- Outer half of an exoskeleton's ankle fork. It joins the foot to the shin and limits the swing to 10° each way.
- Datum: the ankle pin's axis, and the flat face that meets the inner half of the fork.
- Shin tongue: 13.8 mm thick, starting 1.1 mm from that face. Its tail is 20 mm wide and reaches 60 mm below the pin, with its end corners rounded 3 mm.
- The 12 mm pin turns in a bush 14 mm outside, 8 mm long behind a 1 mm flange. Each side of the tongue has one such flange.
- Two rubber buffers, 20 mm long, 16 high and 13 thick, press on the tail 25 mm below the pin, with 0.5 mm of preload.
- The inner half offers M6 screws at ±26 mm, 50 and 76 mm down, and 6.03 mm holes at ±10 mm, 74 mm down, for 6 mm dowels pressed into this half.
- Above, the shin's 44 mm wide shoulder is 31 mm from the pin, and its 50 mm wide tube comes down to 32 mm.
- Worst load: 120 Nm at either end of the swing. 60 a year.

The 120 Nm has to end on something solid, so the block is one piece of 7075 with the stops milled into it. Outline, pocket and holes are cut from the mating face, and the back is then faced.

The pocket is 16 mm deep. Tongue and two flanges take 15.8, leaving 0.2 mm of play. Behind it an 8.1 mm ear holds the bush.

Near the pin the pocket is 59 mm wide, which seats the buffers with their preload. From 38 mm down it narrows to two walls sloped at 10°, so the tail lies flat on one at the end of its swing. Between the rounded edges of wall and tail, contact is centred about 50 mm along the tail from the pin: 2.4 kN on roughly 14 × 13.8 mm, or 12 MPa.

The ear's top is 26 mm above the pin. Tilted 10°, its edge rises to about 31 mm under the tube's corner and still clears it.

Below the pocket, solid metal takes the dowels and the lower screws.

The part in FreeCAD (millimetres):

```python
"""Ankle block. The fork's outer ear, with the seats of the buffers and the two stops.

Z is the ankle pin's axis, outward, and Y points up. The face that meets the inner half lies at z = -28.1.
"""

import math
import FreeCAD as App
import Part
from FreeCAD import Vector

ANKLE_SWING = 10
PITCH = {3: 0.5, 4: 0.7, 5: 0.8, 6: 1.0}
EAR_TOP, EAR_HALF, BLOCK_HALF, BLOCK_BOTTOM, BLOCK_Z = 26, 32, 36, -85, (-28.1, -4)
FORK_Z = (BLOCK_Z[0], -12.1)
TAIL_HALF = 10
TAIL_LONG = 60
BUSH_D = 14
BUFFER_SIZE = (16, 13, 20)
BUFFER_PRELOAD = 0.5
BUFFER_ROOM_END = -38
FOOT_SCREWS = [(x, y) for x in (-26, 26) for y in (-50, -76)]
FOOT_DOWELS = [(-10, -74), (10, -74)]
UP = Vector(0, 0, 1)


def on(z, points):
    return [Vector(x, y, z) for x, y in points]


def blind_holes(at, d, depth, kind):
    """Like holes: where the tool enters, the size, and the depth of the full diameter or thread."""
    core = {"tap": d - PITCH[d], "ream": d - 0.2}[kind]
    core_depth = depth + {"tap": 2 * PITCH[d], "ream": 0.6}[kind]
    point = core / 2 / math.tan(math.radians(70))
    tools = []
    for p in at:
        full = Part.makeCylinder(d / 2, depth, p, UP)
        pilot = Part.makeCylinder(core / 2, core_depth, p, UP)
        tip = Part.makeCone(core / 2, 0, point, p + UP * core_depth, UP)
        tools.append(full.multiFuse([pilot, tip]))
    return tools


def raise_from(z0, z1, face):
    return face.translated(Vector(0, 0, z0)).extrude(UP * (z1 - z0))


def rounded(corners):
    """A face through corners (x, y, radius)."""
    points = [Vector(x, y, 0) for x, y, _ in corners]
    arcs = []
    for i, (x, y, radius) in enumerate(corners):
        p = points[i]
        back = (points[i - 1] - p).normalize()
        ahead = (points[(i + 1) % len(points)] - p).normalize()
        half = back.getAngle(ahead) / 2
        reach = radius / math.tan(half)
        middle = p + (back + ahead).normalize() * (radius / math.sin(half) - radius)
        arcs.append((p + back * reach, middle, p + ahead * reach))
    edges = []
    for i, arc in enumerate(arcs):
        edges.append(Part.Arc(*arc).toShape())
        edges.append(Part.LineSegment(arc[2], arcs[(i + 1) % len(arcs)][0]).toShape())
    return Part.Face(Part.Wire(edges))


def both_sides(side):
    """A face that is symmetric about Y, from the corners of its right half."""
    return rounded([(-x, y, r) for x, y, r in side[::-1]] + side)


BUFFER_SEAT = TAIL_HALF + BUFFER_SIZE[2] - BUFFER_PRELOAD
ANKLE_BLOCK_HOLES = [
    Part.makeCylinder(BUSH_D / 2, BLOCK_Z[1] - FORK_Z[1], Vector(0, 0, FORK_Z[1]), UP),
    *blind_holes(on(FORK_Z[0], FOOT_SCREWS), 6, 13, "tap"),
    *blind_holes(on(FORK_Z[0], FOOT_DOWELS), 6, 10, "ream"),
]


def tongue_room():
    swing, end = math.radians(ANKLE_SWING), -TAIL_LONG - 3
    stops = [(TAIL_HALF / math.cos(swing) - y * math.tan(swing), y, radius) for y, radius in ((end, 4.2), (BUFFER_ROOM_END, 2))]
    return both_sides([*stops, (BUFFER_SEAT, BUFFER_ROOM_END, 4.2), (BUFFER_SEAT, EAR_TOP + 10, 4.2)])


def ankle_outline():
    return both_sides([(BLOCK_HALF, BLOCK_BOTTOM, 3), (EAR_HALF, EAR_TOP, 1.5)])


block = raise_from(*BLOCK_Z, ankle_outline())
block = block.cut(raise_from(*FORK_Z, tongue_room()))
for hole in ANKLE_BLOCK_HOLES:
    block = block.cut(hole)

result = block.removeSplitter()
Part.show(result)
```
